Two lead batteries, 51 kg together, must roll out of the back of a tow tractor for a hoist. This part carries them in their tray; 150 a year.

Datum: the front face of the hitch plate that closes the drawer, the centreline, and the slides' screw line, in mm.
- Two telescopic slides, 372 apart, each take four M6 screws, driven from the slide's side, at 45, 175, 335 and 465 ahead.
- The hitch plate has M8 threads at ±95, 5 above the line.
- The tray's front is 499 ahead and must be located there. Two M6 screws at ±161, 219 ahead, hold it from above.
- Below, the frame's floor lies 36 under the line. Above the side walls, tie-rod ends hang to 36 over it.
- Allow 540 N for pack and tray on a length of 266.

The drawer is a shallow pan, laser-cut from 3 mm S235 and folded up on all four sides, with open corners so that no seam needs welding.

Its floor spans 366 mm between the side walls. With 540 N spread over it, it bends with 540 × 0.366 / 8 = 25 N m. A strip 266 mm wide and 3 mm thick has 399 mm³, which gives 62 MPa even if the tray adds no stiffness. The underside lies 30 mm below the screw line and leaves 6 mm to the frame, or 2 mm under the nuts of the tray's screws.

The side walls are 58 mm high, enough for the slides and clear of the tie rods. The front lip, 25 mm high, stops the tray with 1 mm to spare. The rear wall bolts to the hitch plate.

Sheet this thin holds few threads, so all M6 points are 8.7 mm holes for self-clinching nuts. An opening behind the tray saves weight.

The model, in CadQuery:

```python
"""Battery drawer. Runs on two telescopic slides to their end stops, where the pack stands clear of the shell and a hoist takes it by its eyes.

Its underside is z = 0, 30 below the slides' screw line; the hitch plate's front face is y = 530, and ahead is -y.
The heights in SLIDE_Z, DRAWER_Z and DRAWER_SCREW count from the ground. The front lip places the tray, and the rear one carries the hitch plate."""

import cadquery as cq

THICK = 10
TAIL_Y = 520
RAIL_X = 205
SHEET = 3
BATTERY_Y = 165
SLIDE_W = 19
SLIDE_Y, SLIDE_Z, SLIDE_HOLES = -5, 87, (70, 200, 360, 490)  # front end and middle line of a slide; its screws, from that end
DRAWER_FRONT, DRAWER_Z, DRAWER_H, DRAWER_LIP, DRAWER_SCREW = 27, 57, 58, 25, (95, 92)
TRAY_SCREW = (161, 146)
SIDES = (1, -1)


def bent(sheet, along, t):
    """A sheet of thickness t with upturned ends, bent at an inside radius of one thickness."""
    sheet = sheet.edges(along).edges(">>Z[1]").fillet(t)
    return sheet.edges(along).edges("<Z").fillet(2 * t)


HITCH_PLATE_Y = TAIL_Y + THICK
DRAWER_HOLES = [(side * DRAWER_SCREW[0], DRAWER_SCREW[1] - DRAWER_Z) for side in SIDES]
RAIL_HOLES = [(SLIDE_Y + y, SLIDE_Z - DRAWER_Z) for y in SLIDE_HOLES]
TRAY_HOLES = [(side * TRAY_SCREW[0], BATTERY_Y + TRAY_SCREW[1]) for side in SIDES]
DRAWER_X = RAIL_X - SLIDE_W  # outer faces of its walls

t = SHEET
walls = (
    cq.Workplane("XZ", origin=(0, DRAWER_FRONT + 3 * t, 0))
    .polyline([
        (DRAWER_X, DRAWER_H), (DRAWER_X, 0), (-DRAWER_X, 0), (-DRAWER_X, DRAWER_H),
        (-DRAWER_X + t, DRAWER_H), (-DRAWER_X + t, t), (DRAWER_X - t, t), (DRAWER_X - t, DRAWER_H),
    ])
    .close()
    .extrude(-(HITCH_PLATE_Y - DRAWER_FRONT - 6 * t))
)
lips = (
    cq.Workplane("YZ")
    .polyline([
        (DRAWER_FRONT, DRAWER_LIP), (DRAWER_FRONT, 0), (HITCH_PLATE_Y, 0), (HITCH_PLATE_Y, DRAWER_H),
        (HITCH_PLATE_Y - t, DRAWER_H), (HITCH_PLATE_Y - t, t), (DRAWER_FRONT + t, t), (DRAWER_FRONT + t, DRAWER_LIP),
    ])
    .close()
    .extrude(DRAWER_X - 3 * t, both=True)
)
drawer = bent(walls, "|Y", t).union(bent(lips, "|X", t))

window = (
    cq.Workplane("XY", origin=(0, (TRAY_HOLES[0][1] + HITCH_PLATE_Y) / 2, 0))
    .rect(280, 130)
    .extrude(t)
    .edges("|Z")
    .fillet(15)
)
tray_holes = cq.Workplane("XY").pushPoints(TRAY_HOLES).circle(8.7 / 2).extrude(t)  # self-clinching nuts M6
rail_holes = cq.Workplane("YZ").pushPoints(RAIL_HOLES).circle(8.7 / 2).extrude(DRAWER_X, both=True)
hitch_holes = cq.Workplane("XZ", origin=(0, HITCH_PLATE_Y, 0)).pushPoints(DRAWER_HOLES).circle(10 / 2).extrude(t)

result = drawer.cut(window).cut(tray_holes).cut(rail_holes).cut(hitch_holes)
```
